Job: the upper shell of the bumper that wraps the front half of a floor-washing robot. It takes knocks and lets infrared sensors see out.

Datum: robot's middle, on the floor. The body's outline is 330 mm across: four 300 mm arcs joined by 129 mm corner arcs. "Inset" is measured inward from it.
- The shell stands on a lower lip at height 31. The lip's six screw towers end at height 70, at x 24, y ±156; x 90, y ±139.5; x 151.5, y ±56, for 2.2 mm screws from below.
- A dark window, 2.95 mm thick, fills heights 47 to 76; a rubber strip sits at 33.5 to 46.5. Both start at a line that passes x 22.5 at height 31 and leans back by 0.16 mm per mm of height.
- The fixed top cover begins at inset 19, with a ledge from inset 12, its top at height 86.8. The ledge starts at x 30.5. Round each of the four front screws it has a 13 mm round notch, centred 1.75 mm behind the screw, in which the shell's boss moves. The robot's top is at 90.
- The bumper moves 3.5 mm back and 2.4 mm to either side.
- Behind the shell's ends the body has its full width again: its shoulders stand at x 5.5 at height 30 and lean back to x -4 at the top.

A 4.25 kg robot hits furniture at 0.26 m/s. 20,000 a year.

A long visible shell with bosses and openings suits ABS, injection moulded. The window's opening and the strip's groove face outward, so the mould's sides have to draw outward.

The side wall is 3 mm thick and follows the outline with 0.6° of draft. At the top it turns inward as a rim that reaches inset 15. That leaves 4 mm to the cover for 3.5 mm of travel, and overlaps the ledge by 3 mm, so 2.4 mm of sideways float opens no gap along it, save up to 1.3 mm at the notches round the bosses. Behind the ledge, along the last 27 mm of each side, the 4 mm slot stands open, and the float widens it to about 6 mm. The rim's underside runs 0.2 mm above the ledge.

The window's opening goes right through the wall and would leave the lower band hanging from its two ends. Six mullions, 2 mm deep and tapering from 2.6 mm wide at the top to 1.5 mm, stand behind the wall: four bridge the opening behind the window, and the outer two stiffen the 9.5 mm posts at its ends. The strip gets a groove 0.5 mm deep.

Six 4.8 mm bosses hang from the rim to height 70 and take the lip's screws, so no screw shows from above or from the side.

The part in FreeCAD (millimetres):

```python
"""Bumper."""

import FreeCAD as App
import Part
from FreeCAD import Vector
from math import acos, atan2, cos, degrees, hypot, radians, sin, sqrt, tan

SIDES = (-1, 1)
WALL = 3
THIN = 2
DRAFT = 0.6
SMALL_PILOT = 1.75
SMALL_BOSS = 4.8
HALF, SIDE_R, CORNER_AT = 165, 300, 33
CORNER_R = SIDE_R - hypot(SIDE_R - HALF + CORNER_AT, CORNER_AT)
SEAM = 30
TOP = 90
CEILING = TOP - WALL
BUMPER_SEAM = 31
BUMPER_END = 13
BUMPER_LEAN = 0.16
BUMPER_RIM = 15
LIP_TOWER_TOP = 70
LIP_SCREWS = [(x, s * y) for x, y in ((24, 156), (90, 139.5), (151.5, 56)) for s in SIDES]
WINDOW_Z, STRIP_Z, WINDOW_END = (47, 76), (33.5, 46.5), 22.5

ORIGIN = Vector(0, 0, 0)
UP = Vector(0, 0, 1)


def strokes(points):
    """Lines through (x, z) corners; (x, z, r) rounds that corner."""
    spots, corners = [Vector(p[0], 0, p[1]) for p in points], []
    for k, p in enumerate(points):
        here = spots[k]
        if len(p) < 3 or not p[2]:
            corners.append([here])
            continue
        back = (spots[k - 1] - here).normalize()
        on = (spots[(k + 1) % len(spots)] - here).normalize()
        half = acos(back.dot(on)) / 2
        run = p[2] / tan(half)
        middle = (back + on).normalize() * (p[2] / sin(half) - p[2])
        corners.append([here + back * run, here + middle, here + on * run])
    edges = []
    for corner, after in zip(corners, corners[1:] + corners[:1]):
        if len(corner) == 3:
            edges.append(Part.Arc(*corner).toShape())
        if (after[0] - corner[-1]).Length > 1e-6:
            edges.append(Part.makeLine(corner[-1], after[0]))
    return edges


def poly(*points):
    return Part.Face(Part.Wire(strokes(points)))


def polar(r, angle, x=0, y=0):
    return x + r * cos(radians(angle)), y + r * sin(radians(angle))


def peg(d, z0, z1, at=(0, 0), draft=DRAFT):
    """A round boss of diameter d at z0, narrowing toward z1."""
    return Part.makeCone(d / 2, d / 2 - (z1 - z0) * tan(radians(draft)), z1 - z0, Vector(*at, z0))


def pilot(d, z0, z1, at):
    """A cored hole for a thread-forming screw: it has a lead-in at z0 and narrows toward z1."""
    half = poly((0, z0), (d / 2 + 0.3, z0), (d / 2, z0 + 0.3), (d / 2 - lean(z1 - z0), z1), (0, z1))
    return half.revolve(ORIGIN, UP, 360).translated(Vector(*at, 0))


def lean(height):
    return height * tan(radians(DRAFT))


def outline_arcs():
    """Centre, radius, first and last angle of each of the eight arcs."""
    turn = degrees(atan2(CORNER_AT, SIDE_R - HALF + CORNER_AT))
    for quarter in range(0, 360, 90):
        yield polar(HALF - SIDE_R, quarter), SIDE_R, quarter - turn, quarter + turn
        yield polar(CORNER_AT * sqrt(2), quarter + 45), CORNER_R, quarter + turn, quarter + 90 - turn


def band(*rows):
    """A ring round the outline with the closed profile (inset, z)."""
    profile = poly(*[(-row[0], *row[1:]) for row in rows])
    pieces = []
    for centre, r, a0, a1 in outline_arcs():
        middle = Vector(*centre, 0)
        section = profile.translated(Vector(r, 0, 0)).rotated(ORIGIN, UP, a0).translated(middle)
        pieces.append(section.revolve(middle, UP, a1 - a0))
    return pieces[0].multiFuse(pieces[1:]).removeSplitter()


def on_outline(inset, heading):
    """The point where the outline faces that way."""
    centre, r = next((c, r) for c, r, a0, a1 in outline_arcs() if (heading - a0) % 360 <= a1 - a0)
    return polar(r - inset, heading, *centre)


def at_bearing(inset, bearing):
    """The point of the outline that lies that way from the middle, and the way that it faces."""
    low, high = bearing - 30, bearing + 30
    for _ in range(30):
        heading = (low + high) / 2
        x, y = on_outline(inset, heading)
        low, high = (heading, high) if degrees(atan2(y, x)) < bearing else (low, heading)
    return round(x, 2), round(y, 2), round(heading, 2)


def ahead_of(x, z0=0, z1=100, r=0):
    """What lies ahead of a line that leans like the bumper's ends."""
    low = x - BUMPER_LEAN * (z0 - BUMPER_SEAM)
    high = x - BUMPER_LEAN * (z1 - BUMPER_SEAM)
    side = poly((low, z0, r), (200, z0), (200, z1), (high, z1, r))
    return side.translated(Vector(0, -200, 0)).extrude(Vector(0, 400, 0))


def rind(outer, inner, z0=BUMPER_SEAM, z1=TOP):
    """The layer of the bumper's side between two depths."""
    a, b = lean(z0 - SEAM), lean(z1 - SEAM)
    return band((outer + a, z0), (inner + a, z0), (inner + b, z1), (outer + b, z1))


MULLIONS = (-85, -52, -26, 26, 52, 85)


def mullion(bearing):
    """An upright bar across the outline, narrowing downward."""
    z0, z1 = CEILING + 0.5, STRIP_Z[0]
    wide, narrow = 1.3, 1.3 - lean(z0 - z1)
    corners = [Vector(-8, -narrow, z1), Vector(-8, narrow, z1), Vector(-8, wide, z0), Vector(-8, -wide, z0)]
    bar = Part.Face(Part.makePolygon(corners + corners[:1])).extrude(Vector(8, 0, 0))
    x, y, heading = at_bearing(0, bearing)
    return bar.rotated(ORIGIN, UP, heading).translated(Vector(x, y, 0))


def bumper_ring():
    """The bumper's section, swept all the way round."""
    foot, neck, head = (lean(z - SEAM) for z in (BUMPER_SEAM, CEILING, TOP))
    return band(
        (foot, BUMPER_SEAM),
        (foot + WALL, BUMPER_SEAM),
        (neck + WALL, CEILING, 0.6),
        (BUMPER_RIM, CEILING),
        (BUMPER_RIM + 0.1, TOP, 0.8),
        (head, TOP, 2),
    )


def make_bumper():
    bumper = bumper_ring().common(ahead_of(BUMPER_END))
    bumper = bumper.cut(ahead_of(WINDOW_END, *WINDOW_Z, 2.5))
    bumper = bumper.cut(rind(-1, 0.5).common(ahead_of(WINDOW_END, *STRIP_Z, 2.5)))
    # Mullions behind the window and its end posts, and bosses for the lip
    layer = rind(WALL, WALL + THIN)
    bumper = bumper.multiFuse([layer.common(mullion(a)) for a in MULLIONS]).removeSplitter()
    bumper = bumper.multiFuse([peg(SMALL_BOSS, LIP_TOWER_TOP, CEILING + 0.5, at, -DRAFT) for at in LIP_SCREWS])
    for at in LIP_SCREWS:
        bumper = bumper.cut(pilot(SMALL_PILOT, LIP_TOWER_TOP, LIP_TOWER_TOP + 7.5, at))
    return bumper.removeSplitter()


result = make_bumper()
Part.show(result)
```
